- Insulates one stator slot of a 300 V motor from the coils wound into it.
- Datum: motor axis. Slots are 30° apart in a stack 96.5 mm long.
- Teeth are 8.6 mm wide with parallel flanks. The slot bottom is 44.5 mm from the axis, square to each tooth, and its two halves meet at 46.1 mm. Corners have 0.6 mm radii.
- The tooth tips' backs run about 2.6 mm from the flank, 30.3 mm out, to a mouth 3 mm wide.
- Beyond the iron, 8.2 mm wide insulating caps sit centred on the teeth. Bare iron edges at the slot's ends must be covered.
- A winding needle passes through the mouth, and a closing wedge later slides along the tooth tips.
- Winding up to 155 °C; resin is drawn through afterwards.
- 18,000 a year.

Every millimetre of liner takes room from copper, so it is a film: 0.25 mm PPSU, rated for 180 °C. It is cut flat and creased hot over a form, which needs no mould.

The film follows both flanks and the two-part slot bottom. At the tooth tips it turns in with 2.4 mm lips. These cover nearly all of the 2.6 mm tip backs, stay out of the mouth where the needle passes, and give the closing wedge something to overlap.

Inside bend radii are 0.4 mm, so the outside of a bend is 0.65 mm and sits close to the slot's 0.6 mm corners.

The length is 99.5 mm. That leaves 1.5 mm standing out at each end, beside the insulating caps, so a wire turning out of the slot does not meet the edge of the iron.

The part in CadQuery (millimetres):

```python
"""Slot liner."""

import math
import cadquery as cq

SHEET = 0.5  # with its varnish
TOOTHED_SHEETS = 193
ACTIVE_LEN = SHEET * TOOTHED_SHEETS
TEETH = 12
TOOTH_STEP = 360 / TEETH
TOOTH_W, TOOTH_NECK, TOOTH_ROOT = 8.6, 30.3, 44.5
SLOT_MOUTH = 3
SLOT_LIP = 29
LINER_T, LINER_OVER = 0.25, 1.5  # it stands out past the iron at both ends
LINER_LIP, LINER_BEND_R = 2.4, 0.4  # its lips turn in under the tooth tips, and the wedge laps them
LINER_LEN = ACTIVE_LEN + 2 * LINER_OVER


def tan(degrees):
    return math.tan(math.radians(degrees))


def polar(radius, degrees):
    return radius * math.cos(math.radians(degrees)), radius * math.sin(math.radians(degrees))


def turn(point, degrees):
    return polar(math.hypot(*point), math.degrees(math.atan2(point[1], point[0])) + degrees)


def prism(points, height):
    """A solid on corners (a, b); a third number rounds that corner."""
    body = cq.Workplane("XY").polyline([p[:2] for p in points]).close().extrude(height)
    for a, b, radius in (p for p in points if len(p) == 3):
        body = body.edges(cq.selectors.NearestToPointSelector((a, b, height / 2))).fillet(radius)
    return body


def in_slot(along, across):
    """A point beside the tooth below a slot, as the slot sees it."""
    return turn((along, across), -TOOTH_STEP / 2)


def both_sides(half):
    return [*half, *((p[0], -p[1], *p[2:]) for p in reversed(half) if abs(p[1]) > 1e-6)]


SLOT_END = TOOTH_ROOT / math.cos(math.radians(TOOTH_STEP / 2))
TIP_CORNER = cq.Vector(in_slot(TOOTH_NECK, TOOTH_W / 2))
TIP_WAY = (cq.Vector(SLOT_LIP, -SLOT_MOUTH / 2) - TIP_CORNER).normalized()  # along the back of a tooth's tip, toward the mouth
TIP_ANGLE = math.degrees(TIP_WAY.getAngle(cq.Vector(in_slot(-1, 0))))


def on_tip(along, inset):
    """A point over the back of a tooth's tip, measured from the tooth's flank."""
    return (TIP_CORNER + TIP_WAY * along + cq.Vector(TIP_WAY.y, -TIP_WAY.x) * inset).toTuple()[:2]


def liner_side(inset, radius):
    return both_sides([on_tip(LINER_LIP, inset), (*on_tip(inset * tan(TIP_ANGLE / 2), inset), radius),
                       (*in_slot(TOOTH_ROOT - inset, TOOTH_W / 2 + inset), radius), (SLOT_END * (1 - inset / TOOTH_ROOT), 0, radius)])


result = prism(liner_side(0, LINER_BEND_R + LINER_T) + liner_side(LINER_T, LINER_BEND_R)[::-1], LINER_LEN)
```
